The outer side of a plastic strap fitting is to be covered, because it faces the wearer's hands and clothes.

- The fitting has a flat recess 35.9 mm long and 41.4 mm wide. The corners have a 7.2 mm radius at one end and 1.2 mm at the other.
- A rim 1 mm high surrounds the recess.
- The floor has an opening of 5 × 23 mm, which must be hidden and bridged.
- The piece is bonded to the floor.
- It carries no load beyond rubbing and the press of a thumb.
- Sweat, rain and cleaning.
- It should look like the padding beside it, which is soft and grey.
- 12,000 a year.

To match the padding, the cover is laminated cloth. It is cut flat on a laser, which needs no die and can also sink a seam line in the same pass.

The outline is 35.5 × 41 mm and follows the recess with a 0.2 mm gap all round, so it drops in without trimming. Its corners are 7 mm at one end and 1 mm at the other, and so it can't be bonded in end for end.

At 1.5 mm the cloth spans the 5 mm opening and stands 0.5 mm above the rim, so fingers meet fabric before plastic. The seam line runs 2 mm inside the edge, 0.5 mm wide and 0.3 mm deep, which leaves 1.2 mm of cloth under it.

The model, in CadQuery:

```python
"""Clasp face. Laminated cloth, with a seam line round its edge."""

import cadquery as cq

CLASP_TO = 20.5
FACE_FROM, FACE_HEIGHT, FACE_CORNER, FACE_T, STITCH_INSET, STITCH = -16, 41, 7, 1.5, 2, (0.5, 0.3)


def face_plate(z, thickness, grow=0.0):
    return (
        cq.Workplane("XY", origin=(FACE_FROM - grow, 0, z))
        .box(
            CLASP_TO - 1 - FACE_FROM + 2 * grow,
            FACE_HEIGHT + 2 * grow,
            thickness,
            centered=(False, True, False),
        )
        .edges("|Z and <X")
        .fillet(FACE_CORNER + grow)
        .edges("|Z and >X")
        .fillet(max(1 + grow, 0.5))
    )


stitch_z = FACE_T - STITCH[1]
seam = face_plate(stitch_z, STITCH[1], STITCH[0] / 2 - STITCH_INSET).cut(
    face_plate(stitch_z, STITCH[1], -STITCH[0] / 2 - STITCH_INSET)
)

result = face_plate(0, FACE_T).cut(seam)
```
